- Closes the free end of a gauge's pressure tube and carries the screw on which a link turns.
- Datum: the link screw's axis, and the face on which its shoulder seats.
- Tube: stainless 316, a flat oval of 6 x 4.5 mm with a 0.6 mm wall. Its end face stands 7 mm from the screw's axis and its centre 5.5 mm in front of the seating face; the 6 mm side runs parallel to the screw. It may lie 1.5 mm off to either side.
- Screw: M2, 2.5 mm long below its shoulder, the first 0.4 mm without thread.
- Link: an eye of 2.7 mm radius turns just in front of the seating face and pulls with about 0.25 N.
- Pressure: 207 bar, 280 N on the closed end; 25% overload; a million cycles.
- Surrounded by glycerin.
- Yearly need: 60,000.

One angle of 1.5 mm strip does both jobs: an upright lug shuts the tube and a flat flag takes the screw. It is 316 like the tube, so the weld joins equal metals. It is stamped, bent and tapped.

The lug's flat is 9 mm wide and 8 mm high. With the tube 1.5 mm off to one side, 0.75 mm of lug still shows beyond it for the weld; above and below there is 1 mm. Across the tube's 3.3 mm opening, 207 bar bends the lug to about 20.7 x 3.3² / (2 x 1.5²) = 50 MPa.

The bend starts 4 mm from the screw's axis, which clears the link's eye by 1.3 mm. Its inside radius is one thickness. In the flag, the screw engages almost three pitches of thread, enough for a link that pulls lightly.

The part in CadQuery (millimetres):

```python
"""Tip piece. The link screw's axis is the z axis, and its shoulder seats on the flag's front, at z = 1.5; z = 0 is the flag's back."""

import cadquery as cq

CAP_W, CAP_H, FLAG_L, TIP_ARM = 9, 8, 7.5, 7
PLATE_T = 1.5
CAP_ROOT = (0, TIP_ARM - 2 * PLATE_T)


def lug(outline, width):
    """A lug as thick as the flag. It leaves the x axis along y and bends up, at an inside radius of one thickness."""
    bend = (
        cq.Workplane("XZ")
        .rect(width, PLATE_T, centered=(True, False))
        .revolve(90, (0, 2 * PLATE_T, 0), (1, 2 * PLATE_T, 0))
    )
    plate = (
        cq.Workplane("XZ", origin=(0, 2 * PLATE_T, 2 * PLATE_T))
        .placeSketch(outline)
        .extrude(PLATE_T)
    )
    return bend.union(plate)


def cap():
    return (
        cq.Sketch()
        .push([(0, CAP_H / 2)])
        .rect(CAP_W, CAP_H)
        .reset()
        .vertices(">Y")
        .fillet(1)
        .reset()
    )


with_lug = True

tip = (
    cq.Workplane("XY", origin=(CAP_ROOT[0], CAP_ROOT[1] - FLAG_L, 0))
    .box(CAP_W, FLAG_L, PLATE_T, centered=(True, False, False))
    .edges("|Z and <Y")
    .fillet(3)
)
if with_lug:
    tip = tip.union(lug(cap(), CAP_W).translate((*CAP_ROOT, 0)))
    tip = tip.faces("<Z").workplane(origin=(0, 0, 0)).hole(2)

result = tip
```
